- Keeps a flat lithium polymer cell from rattling in a drone's battery case, and lets it swell with age.
- Cell: 26 × 44 mm on top, soft pouch, 18 g, resting on the case's floor.
- Lid above: a flat land of 16.4 × 24.4 mm, centred over the cell and 1.1 mm from its top when the lid is shut. The part is fixed to this land before the lid goes on.
- Load: the cell's weight in flight, and a 1 m fall of the craft.
- The cell warms in use; no hard edge may press into the pouch.
- One per craft, 200,000 a year.

A rigid spacer would either leave the cell loose or dent it as it swells, so this is a soft foam pad. At 1.5 mm thick in a 1.1 mm gap, it is squeezed by 0.4 mm, about a quarter. That keeps a light pressure on the cell and leaves the foam able to give further.

The outline is 16 × 24 mm, 0.2 mm inside the land all round, so a pad that is stuck on slightly off centre still lies flat. It presses on the middle of the pouch and stays away from its edges.

Die cutting from adhesive-backed sheet suits a flat shape like this. Corners of 0.8 mm radius are less likely to lift when the backing is peeled.

The part in build123d (millimetres):

```python
"""Cell pad."""

import math
from build123d import *

DRAFT = 1.0
PAD_W = 16.0
PAD_L = 24.0
PAD_T = 1.5
PAD_CORNER = 0.8


def outline(corners, inset=0.0):
    """A sketch through corners (x, y, radius), anticlockwise, drawn in by inset."""
    points, bends = [Vector(x, y) for x, y, _ in corners], []
    for k, (here, (_, _, r)) in enumerate(zip(points, corners)):
        come, go = (here - points[k - 1]).normalized(), (points[(k + 1) % len(points)] - here).normalized()
        turn = math.atan2(come.cross(go).Z, come.dot(go))
        left = Vector(0, 0, 1).cross(come + go).normalized()
        tip = here + left * (inset / math.cos(turn / 2))
        r = r and max(r - math.copysign(1, turn) * inset, 0.4)
        run, sag = r * math.tan(abs(turn) / 2), math.copysign(r / math.cos(turn / 2) - r, turn)
        bends.append((tip - come * run, tip + left * sag, tip + go * run, r))
    with BuildSketch(mode=Mode.PRIVATE) as sketch:
        with BuildLine():
            for k, (start, middle, end, r) in enumerate(bends):
                Line(bends[k - 1][2], start)
                if r:
                    ThreePointArc(start, middle, end)
        make_face()
    return sketch.sketch


def panel(x0, x1, y0, y1, r=0.0):
    (x0, x1), (y0, y1) = sorted((x0, x1)), sorted((y0, y1))
    return outline([(x0, y0, r), (x1, y0, r), (x1, y1, r), (x0, y1, r)])


def patch(w, l, x=0.0, y=0.0, r=0.0):
    return panel(x - w / 2, x + w / 2, y - l / 2, y + l / 2, r)


def prism(sketch, z0, z1, draft=DRAFT, mode=Mode.ADD):
    """The sketch, laid at height z0 and extruded to z1, its sides leaning in by draft."""
    faces = [Pos(0, 0, z0) * (f if (f.normal_at().Z > 0) == (z1 > z0) else -f) for f in sketch.faces()]
    return extrude(faces, abs(z1 - z0), taper=draft, mode=mode)


with BuildPart() as pad:
    prism(patch(PAD_W, PAD_L, r=PAD_CORNER), 0, PAD_T, 0)

result = pad.part
```
